A hand-wound saddle slides up and down an anodised aluminium post, 40 mm square with 3 mm corner radii. Its back needs a bearing surface on each side of a toothed rack.

- The gap between the saddle's back and the post is 3 mm.
- Measured from the post's centre line, the back is cut away up to 8.25 mm, and a side lining begins at 20.3 mm.
- Height available: 80.5 mm.
- On each side of the rack, the back has two M3 threads, 60 mm apart, 14 mm from the centre line. The upper one is 10 mm below the top of the available height.
- Springs press each surface on the post with 135 N. The arm's weight shifts this toward the top.
- A few 300 mm strokes a day, dry, with no grease where visitors may touch.

40 pieces a year.

Dry sliding on anodised aluminium with no grease points to acetal. Each liner is a strip of 11 × 80 × 3 mm, laser cut from sheet and then faced, because its thickness sets how the saddle fits the post.

The strip reaches from 8.5 to 19.5 mm off the centre line. The post is flat only up to 17 mm, so 8.5 mm of the width bears. Even if the whole 135 N sat on the top 20 mm, where chamfer and countersink leave about 120 mm², the pressure would be 135 / 120 = 1.1 MPa, which is light for acetal.

Both ends have a 1 mm chamfer, so that the strip rides over dirt and does not scrape. Two countersunk M3 screws hold it. The countersinks are cut 0.2 mm deeper than the heads need, to keep steel off the post.

The part in build123d (millimetres):

```python
"""Rear liner. The origin lies on the saddle's back, midway between the screws and 14 mm from the post's centre line; y runs along the post, and the top slides on it."""

from build123d import *

CLEAR = {3: 3.4, 4: 4.5, 5: 5.5, 8: 9, 10: 11}  # clearance holes by thread, ISO 273
SUNK_HEAD = {3: (6.72, 1.86, 2), 4: (8.96, 2.48, 2.5)}  # ISO 10642
SIDES = (-1, 1)
LINER_T = 3
LINER_LEAD = 1
LINER_SINK = 0.2
STRIP_W = 11
STRIP_L = 80
STRIP_PITCH = 60
UP = (Align.CENTER, Align.CENTER, Align.MIN)
STRIP_HOLES = [(0, s * STRIP_PITCH / 2) for s in SIDES]
width = STRIP_W
length = STRIP_L
thick = LINER_T
screws = STRIP_HOLES

with BuildPart() as pad:
    Box(width, length, thick, align=UP)
    chamfer(pad.edges().filter_by(Axis.X).group_by(Axis.Z)[-1], LINER_LEAD)
    for u, v in screws:
        with Locations((u, v, thick)):
            CounterSinkHole(CLEAR[3] / 2, SUNK_HEAD[3][0] / 2 + LINER_SINK, counter_sink_angle=90)

result = pad.part
```
